- Insulates eight coils from a motor's steel core; one is pushed in from each end. Zero is the core's end face, heights outward, seen from outside; sizes in mm.
- Core: 22 ±0.25 long. Eight poles every 45° from 0°, 6.5 wide; slots from 18.0 to 25.2 from the axis, corners R0.5, mouths 1.7 wide.
- Coils: 36 turns of 0.53 wire in five layers, laid by a needle through the mouths.
- One end carries 16 pins, 0.8 across, tips at 6.0: eight at radius 18.3, from -12.4° every 45°, and eight at radius 25.2, from 22.5°. They take the wire's pull, and wire and board are soldered to them.
- A circuit board rests at 4.4, with slots 1.7 wide at radius 18.3 and 12.4°, 102.4° and 237.4°. It must find the pins in one position only.
- Room: up to 7.4 high inside radius 20, 6.4 outside it; sideways from radius 16.9 to an octagon whose flats face the poles, 25.2 from the axis.
- About 100 °C; 100,000 a year.

Hot copper under tension presses on thin walls, so the material is PA6 with 30% glass, injection-moulded. It melts at about 220 °C, below the heat of the solder, so the solder may touch only the pins, and briefly. One shape serves both ends, which needs one mould.

The sleeves are 1 mm thick at the root, with 0.1 play in the slot. That leaves a channel 5.0 mm deep, enough for nine wires at 0.55 pitch. They reach 10.7 mm in: two make 21.4, so they never meet even in a 21.75 mm core. Draft of 0.5° lets them leave the mould.

Saddles with rounded edges carry the wire over each pole. Walls 4.4 high hold the coil ends and support the board. They drop to 2.6 beside the pins, so the needle can wrap them.

Each pin has a boss with a hole of 0.74 mm, 1.8 deep, for a press fit. Three posts of 1.5 mm stand 1 mm higher than the pins, so they guide the board first. Their uneven spacing allows one position with the board's right face up. Turned over, the board passes the posts too, but its holes miss the pins by at least 1.5 mm, so it stops on their tips.

CAD program (CadQuery, mm):

```python
"""Slot liner. One of two from the same mould; only the rear one gets pins. It lies on the stack's face at z = 0, with its sleeves down in the slots."""

import math
import cadquery as cq

DRAFT_IN = 3
LEAD_IN = 0.3
ROTOR_D = 32
AIR_GAP = 0.05
POLES = 8
POLE_W = 6.5
SHOE_BACK = 18  # from the axis to where the core's slots begin
YOKE_AT = 25.2
SLOT_CORNER_R = 0.5
LINER_T = 1
LINER_PLAY = 0.1
LINER_DRAFT = 0.5
LINER_SLEEVE_L = 10.7  # the two never meet, even in a short stack
LINER_WALL_H = 4.4
LINER_MOUTH_W = 2.4
WIRE_D = 0.5
WIRE_PITCH = 0.55
PIN_D = 0.8
PIN_GRIP = 0.06
PIN_DEPTH = 1.8
BOSS_D, BOSS_H = 2.3, 2.6
START_PIN_X = 17.9  # on the inner wall
FINISH_PIN_R = 25.2  # in the outer wall's corner
PIN_ROOM = 2.6  # the walls are as low as the bosses here, for the needle and the solder
POST_D, POST_H = 1.5, 2.6  # 1 longer than the pins
POST_POLES = (0, 3, 6)  # uneven, so that the board, right face up, fits one way only
POLE_PITCH = 360 / POLES
HALF_POLE = math.radians(POLE_PITCH / 2)
BORE_D = ROTOR_D + 2 * AIR_GAP
LINED = LINER_PLAY + LINER_T
WRAP_R = (PIN_D + WIRE_PITCH) / 2
START_PIN_Y = POLE_W / 2 + LINED + WIRE_PITCH / 2 - WRAP_R  # the first layer's leg runs straight onto its wrap


def polar(r, angle):
    return r * math.cos(math.radians(angle)), r * math.sin(math.radians(angle))


def turned(point, angle):
    return polar(math.hypot(*point), math.degrees(math.atan2(point[1], point[0])) + angle)


def rise(run, angle):
    return run * math.tan(math.radians(angle))


def drafted(outline, z, height, angle):
    """An outline, extruded from z (down if the height is negative) and narrowing by the draft angle."""
    return cq.Workplane("XY", origin=(0, 0, z)).placeSketch(outline).extrude(height, taper=angle)


POLE_ANGLES = [POLE_PITCH * k for k in range(POLES)]
COIL_PINS = [(START_PIN_X, START_PIN_Y), polar(FINISH_PIN_R, -POLE_PITCH / 2)]  # start and finish of the coil on +x
PIN_SPOTS = [turned(p, a) for a in POLE_ANGLES for p in COIL_PINS]
POST_SPOTS = [turned((START_PIN_X, -START_PIN_Y), POLE_ANGLES[k]) for k in POST_POLES]


def at_poles(body, angle=0):
    """The body, turned by the angle and repeated for every pole."""
    return cq.Workplane("XY").newObject(
        [body.rotate((0, 0, 0), (0, 0, 1), a + angle).val() for a in POLE_ANGLES]
    )


def rounded_outline(corners):
    outline = cq.Sketch().polygon([c[:2] for c in corners + corners[:1]])
    for x, y, r in corners:
        if r:
            outline = outline.vertices(cq.selectors.NearestToPointSelector((x, y, 0))).fillet(r).reset()
    return outline


def octagon_corners(apothem, r):
    return [(*polar(apothem / math.cos(HALF_POLE), a + POLE_PITCH / 2), r) for a in POLE_ANGLES]


def mirrored_about_slot(half):
    """Corners beside the pole on +x, and their mirror images beside the next pole."""
    return half + [(*turned((x, -y), POLE_PITCH), r) for x, y, r in reversed(half)]


def lined_slot_corners(inset, r):
    """One of the core's slots, shut at its mouth and smaller all round by inset."""
    back, side, yoke = SHOE_BACK + inset, POLE_W / 2 + inset, YOKE_AT - inset
    corners = mirrored_about_slot([(back, side, r), (yoke, side, r)])
    return [octagon_corners(back, 0)[0]] + corners[:2] + [octagon_corners(yoke, r)[0]] + corners[2:]


def wall(inner, r):
    mouth = rounded_outline(octagon_corners(inner + rise(LINER_WALL_H, LINER_DRAFT), r))
    return drafted(rounded_outline(octagon_corners(inner + LINER_T, r)), 0, LINER_WALL_H, LINER_DRAFT).cut(
        drafted(mouth, LINER_WALL_H, -LINER_WALL_H, LINER_DRAFT)
    )


back = SHOE_BACK + LINER_PLAY

# The sleeve's outside is drawn at its narrow lower end, its inside at the top
narrowing = rise(LINER_SLEEVE_L, LINER_DRAFT)
sleeve_end = rounded_outline(lined_slot_corners(LINER_PLAY + narrowing, SLOT_CORNER_R - narrowing))
sleeve_hole = rounded_outline(lined_slot_corners(LINED, WIRE_D / 2))
sleeve = drafted(sleeve_end, -LINER_SLEEVE_L, LINER_SLEEVE_L, -LINER_DRAFT).cut(
    drafted(sleeve_hole, 0, -LINER_SLEEVE_L, -LINER_DRAFT)
)

# Walls that keep the coil ends off the cap and out of the bore
liner = wall(YOKE_AT - LINED, SLOT_CORNER_R).union(wall(back, 0))

# Saddles over the poles
saddle = (
    cq.Workplane("YZ", origin=(back + LINER_T / 2, 0, 0))
    .rect(POLE_W + 2 * LINED, LINER_T, centered=(True, False))
    .extrude(YOKE_AT - SHOE_BACK - LINED - LINER_PLAY)
    .edges("|X and >Z")
    .fillet(0.9 * LINER_T)
)
liner = liner.union(at_poles(saddle)).union(at_poles(sleeve))

# Mouths for the winding needle
half = [(LINER_MOUTH_W / 2 + rise(abs(z), 2 * LINER_DRAFT), z) for z in (-LINER_SLEEVE_L - 1, 0, LINER_WALL_H + 1)]
needle_mouth = (
    cq.Workplane("YZ", origin=(BORE_D / 2, 0, 0))
    .polyline(half + [(-y, z) for y, z in reversed(half)])
    .close()
    .extrude(5)
)
liner = liner.cut(at_poles(needle_mouth, POLE_PITCH / 2))

# The walls are lowered round the terminal pins
half = [(PIN_ROOM + rise(z - BOSS_H, DRAFT_IN), z) for z in (BOSS_H, LINER_WALL_H + 1)]
for angle, start, length, middle in ((0, BORE_D / 2, 3.5, START_PIN_Y + 1), (POLE_PITCH / 2, FINISH_PIN_R - 2, 5, 0)):
    room = (
        cq.Workplane("YZ", origin=(start, 0, 0))
        .polyline([(y - middle, z) for y, z in half] + [(-y - middle, z) for y, z in reversed(half)])
        .close()
        .extrude(length)
    )
    liner = liner.cut(at_poles(room, angle))

# Bosses for the pins and posts for the board; the rear liner lies upside down
pins, posts = [[(x, -y) for x, y in spots] for spots in (PIN_SPOTS, POST_SPOTS)]
for spots, height in ((pins, BOSS_H), (posts, LINER_WALL_H)):
    liner = liner.union(
        cq.Workplane("XY").pushPoints(spots).circle(BOSS_D / 2).extrude(height, taper=LINER_DRAFT)
    )
liner = (
    liner.copyWorkplane(cq.Workplane("XY", origin=(0, 0, BOSS_H)))
    .pushPoints(pins)
    .cskHole(PIN_D - PIN_GRIP, PIN_D + 0.2, 90, depth=PIN_DEPTH)
)
liner = liner.union(
    cq.Workplane("XY", origin=(0, 0, LINER_WALL_H)).pushPoints(posts).circle(POST_D / 2).extrude(POST_H)
)
liner = liner.edges(">Z").chamfer(LEAD_IN)

result = liner
```
